The encoder at the back of a 60 mm square servo motor needs a cover that keeps out dust and jets of water (IP65). Its mouth, the datum, sits on an aluminium shield with a 52.7 mm spigot, 4.2 high, that carries a 1.5 mm O-ring; the encoder's body is 46.8 across and 15 high, and its wires loop up to 30.5 mm. With x and y across the square, four M3 × 40 screws at (27, 17) and every 90° from there reach frame threads that begin 4 mm below the mouth, and four M3 screw heads, 3 high, stand on the shield at (17, 27) and every 90°. On the −x side a lead leaves through a 6 mm hole at 26.5 mm, under a small cover held by two M2.5 × 10 screws at 21.3 mm, 7.8 either side of the middle, with 5 mm in the thread. Yearly need: 5,000.

A deep closed box at this volume suits injection moulding; PBT-GF30 V0 is stiff and flame-retardant. The cap is 34.2 mm long with a 2.2 mm end wall, which leaves 32 mm inside for the wires. Its sides have 1.2° of draft.

The mouth's bore is 53.1 mm, 0.4 mm over the spigot, and the O-ring takes up the play. Notches 4.5 mm high clear the shield's screw heads. The long screws seat at 28 mm, in notches open to the corners, so they get 8 mm of thread in the frame. Corings take the bulk out of the corner lobes, but the walls stay uneven: 0.7 mm outside the long screws' holes at their seats, 1.3 mm outside the corings, about 4.6 mm at the thick places of the sides and about 7.8 mm where two ribs, moulded solid, back the small cover's screws. The first mouldings must be checked for sinks, above all under the small cover, and for a round bore.

At the small cover's screws the side wall is only about 4.6 mm thick, too thin for 5 mm of thread. Two ribs inside thicken it there, so the 6.6 mm deep holes stay blind and cannot leak. The holes are drilled in a jig after moulding, which saves slides in the mould.

The model, in CadQuery:

```python
"""Rear cap."""

import cadquery as cq
from math import acos, atan2, cos, hypot, radians, sin, tan

TAP_DRILL = {2.5: 2.05, 3: 2.5, 4: 3.3, 5: 4.2, 6: 5.0, 10: 8.5}
CLEARANCE = {2.5: 2.9, 3: 3.4, 4: 4.5, 5: 5.5, 6: 6.6}
LEAD_IN = 0.5
MOTOR_SQUARE = 60
MOTOR_L = 130.7
FLAT_W = 40
LOBE_R = 3
RELIEF_R = 1.3
CAP_AT = 96.5
TIE_SCREW = 3
TIE_SCREW_SPOT = (FLAT_W / 2 - LOBE_R, MOTOR_SQUARE / 2 - LOBE_R)
NOTCH_R, MOUTH_NOTCH_H, CAP_SEAT_AT = 3.3, 4.5, 124.5
CAP_DRAFT, NOTCH_DRAFT, CAP_EDGE_R = 1.2, 3, 0.8
CAP_WALL, CAP_BORE, LOBE_CORING_R, LOBE_CORING = 2.2, 53.1, 1.3, [(27.4, 17.1), (24.9, 15.8), (27.4, 10.9)]
CAP_RIB_W, CAP_RIB_FACE = 4.2, 21.8
SIGNAL_SCREW = 2.5
SIGNAL_SCREW_AT = 117.8
SIGNAL_SCREW_SPAN = 15.6
SIGNAL_THREAD, SIGNAL_DRILLED = 5.8, 6.6
SIGNAL_LEAD_AT = 123
SIGNAL_HOLE_D = 6
CAP_L = MOTOR_L - CAP_AT


def pinwheel(x, y):
    return [(x, y), (-y, x), (-x, -y), (y, -x)]


CAP_HOLES = pinwheel(*TIE_SCREW_SPOT[::-1])


def blind_hole(plane, d, depth):
    return cq.Workplane(plane).circle(d / 2).extrude(-depth)


def frame_section():
    """The motor's square, its corners relieved down to the round wall, between lobes for the tie screws."""
    wall_r = MOTOR_SQUARE / 2
    y, x = TIE_SCREW_SPOT
    # centre of the relief's arc, which touches both the lobe and the round wall
    reach, lobe_at = wall_r + RELIEF_R, hypot(x, y)
    angle = atan2(y, x) + acos((lobe_at**2 + reach**2 - (LOBE_R + RELIEF_R) ** 2) / (2 * lobe_at * reach))
    relief_x, relief_y = reach * cos(angle), reach * sin(angle)
    share = LOBE_R / (LOBE_R + RELIEF_R)
    half_corner = [
        (wall_r, y),
        (x + (relief_x - x) * share, y + (relief_y - y) * share),
        (wall_r * cos(angle), wall_r * sin(angle)),
    ]
    corner = half_corner + [(v, u) for u, v in half_corner[::-1]]

    section = cq.Workplane("XY").moveTo(wall_r, -y)
    for flat_end, *arc_ends in zip(*[pinwheel(*point) for point in corner]):
        section = section.lineTo(*flat_end)
        for point in arc_ends:
            section = section.tangentArcPoint(point, relative=False)
    return section.close()


SIDE_HOLE_DEPTH = 8


def screw_notches(spot, z):
    """Room for four screw heads, open to the corner reliefs."""
    notch = cq.Sketch().rect(4 * NOTCH_R, 4 * NOTCH_R).vertices().fillet(NOTCH_R)
    return (
        cq.Workplane("XY", origin=(0, 0, z))
        .pushPoints(pinwheel(spot[0] + NOTCH_R, spot[1] + NOTCH_R))
        .placeSketch(notch)
    )


def cap_core():
    """What is hollow from the mouth: the encoder's room, a coring in each lobe, and notches over the rear shield's screws.
    Two ribs in the room keep the holes of the small side cover's screws blind."""
    top = CAP_L - CAP_WALL
    core = (
        cq.Workplane("XZ")
        .polyline([
            (0, 0),
            (CAP_BORE / 2 + LEAD_IN, 0),
            (CAP_BORE / 2, LEAD_IN),
            (CAP_BORE / 2 - (top - LEAD_IN) * tan(radians(CAP_DRAFT)), top),
            (0, top),
        ])
        .close()
        .revolve(360, (0, 0), (0, 1))
        .faces(">Z").edges().fillet(CAP_WALL / 2)
    )
    rib = cq.Sketch().rect(2 * CAP_RIB_W, CAP_RIB_W).vertices().fillet(1)
    ribs = (
        cq.Workplane("XY", origin=(0, 0, SIGNAL_SCREW_AT - CAP_AT - CAP_RIB_W / 2))
        .pushPoints([(-CAP_RIB_FACE - CAP_RIB_W, side * SIGNAL_SCREW_SPAN / 2) for side in (-1, 1)])
        .placeSketch(rib)
        .extrude(CAP_L, taper=-0.6)
    )
    core = core.cut(ribs)
    for corners, top in (([(y, x) for x, y in LOBE_CORING[::-1]], CAP_L), (LOBE_CORING, CAP_SEAT_AT - CAP_AT)):
        for triangle in zip(*[pinwheel(*corner) for corner in corners]):
            coring = (
                cq.Workplane("XY")
                .polyline(list(triangle))
                .close()
                .offset2D(LOBE_CORING_R)
                .extrude(top - CAP_WALL, taper=CAP_DRAFT)
            )
            core = core.union(coring)
    return core.union(screw_notches(TIE_SCREW_SPOT, MOUTH_NOTCH_H).extrude(-MOUTH_NOTCH_H, taper=-NOTCH_DRAFT))


def rear_cap_moulding():
    rear_notches = screw_notches(TIE_SCREW_SPOT[::-1], CAP_SEAT_AT - CAP_AT)
    return (
        frame_section()
        .extrude(CAP_L, taper=CAP_DRAFT)
        .faces(">Z").edges().fillet(CAP_EDGE_R)
        .cut(rear_notches.extrude(MOTOR_L - CAP_SEAT_AT, taper=-NOTCH_DRAFT))
        .cut(cap_core())
    )


def cap_side(at, across=0):
    """A place on the cap's drafted side, with x to the rear and z outward."""
    z, lean = at - CAP_AT, radians(CAP_DRAFT)
    return cq.Plane((-MOTOR_SQUARE / 2 + z * tan(lean), across, z), (sin(lean), 0, cos(lean)), (-cos(lean), 0, sin(lean)))


cap = rear_cap_moulding().cut(
    cq.Workplane("XY").pushPoints(CAP_HOLES).circle(CLEARANCE[TIE_SCREW] / 2).extrude(CAP_L)
)
for side in (-1, 1):
    place = cap_side(SIGNAL_SCREW_AT, side * SIGNAL_SCREW_SPAN / 2)
    cap = cap.cut(blind_hole(place, SIGNAL_SCREW, SIGNAL_THREAD))
    cap = cap.cut(blind_hole(place, TAP_DRILL[SIGNAL_SCREW], SIGNAL_DRILLED))
cap = cap.cut(blind_hole(cap_side(SIGNAL_LEAD_AT), SIGNAL_HOLE_D, SIDE_HOLE_DEPTH))

result = cap
```
